- Job: the bright top shell of a small underwater vehicle. It holds buoyancy foam that lifts with 33 N and floods with water, so it carries no pressure.
- Datum: centre of the deck's top; y runs aft, z up.
- Room: 376 mm between the side plates, whose tops are at z = 127 and fall by 8.5° toward the stern from y = 125.
- Four blocks, cemented inside the end walls, take M3 screws at x = ±119, y = ±277.
- A tube 120 mm across, axis at z = 14.5, leaves the shell toward the bow. It ends in a 124 mm ring and a 100 mm dome with its tip at y = -286; the dome needs a free view. The ring has an ear on each side, 134 mm across the two, at z = 3 to 26 and y = -236 to -230. Behind the ears two blocks stand on the deck, out to x = ±80 and up to z = 26.5, at y = -230 to -216.
- Two upright thrusters, 100 mm across, at x = ±138, y = 0, need open water above and below.
- Lamps 38 mm across at x = ±167, z = 28, reach from y = -286 to -219 with their fittings.
- Trapped air must escape at launch. Sun, salt, knocks. 50 a year, with little money for tools.

Fifty large shells a year do not pay for an injection mould, and laid-up glass fibre takes more labour. One vacuum-forming tool does it. ASA stands sunlight and can be solvent-cemented to the blocks. A wall of 2.4 mm is enough, as the steady load is only the foam's 33 N.

Forming asks for taper: 3.5° on the sides, 10° on the ends, 3° in the thruster wells and 1.5° in the dome's recess. The wells are 128 mm across at the deck, 14 mm clear of the thrusters all round. The shell is 124 mm high, 3 mm below the level part of the side plates, and its roof falls by 9° toward the stern, nearly in line with them.

A recess in the bow frees the dome, and the stern has the same shape. An arch of 69 mm radius, centred on the tube's axis at z = 14.5, clears the tube by 9 mm. The ring's ears set its height: with its centre 7 mm lower it would still clear the tube by 2 mm at the top, but the ears and the blocks behind them by less than 0.2 mm, which the play of M3 screws in 3.4 mm holes can take up. On the axis it leaves 1.4 mm at the ears and more at the blocks. The lamp notches end at z = 59 under a closed roof, which would lock the shell on its tool, so they are routed afterwards with the arches. That leaves them open to the inside, so a separate wall, roof and back of 2.4 mm ASA are cemented into each. The model below is of the shell alone, without these pieces for the lamp notches. Twenty-four slots, 4 mm wide, let the air out of the top.

The model, in build123d:

```python
"""Cover."""

import functools
import math
from build123d import *

WIDTH = 400
WELL_X = 138  # axis of a vertical thruster
HORN_Y = 286
LAMP_NOTCH_X = 144
COVER_WALL = 2.4
COVER_HALF_W, COVER_H = 181, 124
COVER_SIDE_DRAFT, COVER_END_DRAFT, COVER_WELL_DRAFT, COVER_BAY_DRAFT = 3.5, 10, 3, 1.5
COVER_SLOPE_Y, COVER_SLOPE, COVER_SLOPE_R = 150, 9, 150
COVER_TOP_R, COVER_CORNER_R, COVER_HORN_R = 10, 12, 22
WELL_R = 64
BAY_BACK_Y, BAY_ARCS = 200, [(85, 39), (38, 44)]  # recess for the dome: its back, then radius and degrees of each arc
ARCH_R, ARCH_Z = 69, 14.5  # centred on the tube's axis, to clear the ears of its ring
LAMP_NOTCH_Z, LAMP_NOTCH_R, LAMP_NOTCH_Y = 59, 18, 212
VENT_W = 4
VENTS = [(101, 18, 40), (101, 50, 77), (152, 46, 60), (152, 65, 75), (198, 56, 67), (198, 71, 73.5)]  # arcs about a well: radius, from and to degrees


def sin(degrees):
    return math.sin(math.radians(degrees))


def cos(degrees):
    return math.cos(math.radians(degrees))


def tan(degrees):
    return math.tan(math.radians(degrees))


def rounded(corners, plane=Plane.XY):
    """A sketch through corners (u, v) or (u, v, radius)."""
    with BuildSketch(plane) as outline:
        with BuildLine():
            Polyline([c[:2] for c in corners], close=True)
        make_face()
        for corner in corners:
            if corner[2:] and corner[2]:
                fillet(outline.vertices().sort_by_distance(corner[:2])[0], corner[2])
    return outline.sketch


def slot(start, end, width):
    """A sketch of a slot between the centres of its ends."""
    with BuildSketch() as outline:
        SlotCenterPoint(((start[0] + end[0]) / 2, (start[1] + end[1]) / 2), end, width)
    return outline.sketch


SIDES = (-1, 1)  # left and right as seen from the bow, or bow and stern


def bay_outline(grown):
    """The recess in an end of the cover, at the deck."""
    with BuildSketch() as bay:
        with BuildLine() as half:
            at, way = Vector(0, BAY_BACK_Y - grown), Vector(1, 0)
            for radius, angle in BAY_ARCS:
                arc = JernArc(at, way, radius + grown, angle)
                at, way = arc @ 1, arc % 1
            flank = Line(at, at + way * 80)
            Line(flank @ 1, (0, (flank @ 1).Y))
            mirror(half.line, Plane.YZ)
        make_face()
    return bay.sketch


@functools.cache
def cover_body(inset, below=0):
    """The cover as a solid: its outside, or with an inset the tool that it is formed over."""
    half_w = lambda z: COVER_HALF_W - inset / cos(COVER_SIDE_DRAFT) - z * tan(COVER_SIDE_DRAFT)
    half_l = lambda z: HORN_Y - inset / cos(COVER_END_DRAFT) - z * tan(COVER_END_DRAFT)
    top, knee = COVER_H - inset, COVER_SLOPE_Y - inset * tan(COVER_SLOPE / 2)
    stern_z = (top - (half_l(0) - knee) * tan(COVER_SLOPE)) / (1 - tan(COVER_END_DRAFT) * tan(COVER_SLOPE))
    profile = [(-half_l(-below), -below), (half_l(-below), -below), (half_l(stern_z), stern_z), (knee, top, COVER_SLOPE_R - inset), (-half_l(top), top)]
    front = [(s * half_w(z), z) for s, z in ((-1, -below), (1, -below), (1, top + 1), (-1, top + 1))]
    start = -below - 1
    grown = lambda angle: inset / cos(angle) + start * tan(angle)
    well = slot((WELL_X, 0), (WIDTH, 0), 2 * (WELL_R + grown(COVER_WELL_DRAFT)))
    with BuildPart() as body:
        extrude(rounded(profile, Plane.YZ), amount=WIDTH, both=True)
        extrude(rounded(front, Plane.XZ), amount=WIDTH, both=True, mode=Mode.INTERSECT)
        for outline, angle in ((well, COVER_WELL_DRAFT), (bay_outline(grown(COVER_BAY_DRAFT)), COVER_BAY_DRAFT)):
            hollow = draft_up(outline, start, COVER_H + 2 * below + 4, angle)
            add([hollow, hollow.rotate(Axis.Z, 180)], mode=Mode.SUBTRACT)
        upright = lambda: [edge for edge in body.edges() if edge.bounding_box().size.Z > COVER_H / 2]
        fillet([edge for edge in upright() if abs(edge.center().X) > WELL_X + 20], COVER_CORNER_R - inset)
        fillet([edge for edge in upright() if abs(edge.center().X) < WELL_X and abs(edge.center().Y) > HORN_Y - 20], COVER_HORN_R - inset)
        crown = [face for face in body.faces() if face.normal_at().Z > 0.9]
        fillet([edge for face in crown for edge in face.edges() if sum(edge in other.edges() for other in crown) == 1], COVER_TOP_R - inset)
    return body.part


def draft_up(outline, z, height, angle):
    """An outline drawn up from z, wider at the top."""
    with BuildPart() as prism:
        extrude(Plane.XY.offset(z) * outline, amount=height, dir=(0, 0, 1))
        draft(prism.faces().filter_by(lambda face: abs(face.normal_at().Z) < 0.5), Plane.XY.offset(z), -angle)
    return prism.part


VENT_ARCS = [[(side * (WELL_X - radius * cos(a)), end * radius * sin(a)) for a in (first, (first + last) / 2, last)] for side in SIDES for end in SIDES for radius, first, last in VENTS]


def lamp_notch(side, grown=0):
    """The section of the notch for a lamp, at its stern end."""
    x, z = side * (LAMP_NOTCH_X - grown), LAMP_NOTCH_Z + grown
    return rounded([(x, -1), (side * WIDTH, -1), (side * WIDTH, z), (x, z, LAMP_NOTCH_R + grown)], Plane.XZ.offset(LAMP_NOTCH_Y))


with BuildPart() as cover:
    add(cover_body(0))
    add(cover_body(COVER_WALL, 2), mode=Mode.SUBTRACT)
    for end in SIDES:
        with BuildSketch(Plane.XZ.offset(end * (BAY_BACK_Y - 20))):
            with Locations((0, ARCH_Z - ARCH_R)):
                SlotCenterToCenter(2 * ARCH_R, 2 * ARCH_R, rotation=90)
        extrude(amount=end * COVER_H, mode=Mode.SUBTRACT)
    for side in SIDES:
        extrude(lamp_notch(side), amount=COVER_H, dir=(0, -1, 0), mode=Mode.SUBTRACT)
    with BuildSketch(Plane.XY.offset(COVER_H)):
        for points in VENT_ARCS:
            SlotArc(Edge.make_three_point_arc(*points), VENT_W)
    extrude(amount=-COVER_TOP_R - COVER_WALL, mode=Mode.SUBTRACT)

result = cover.part
```
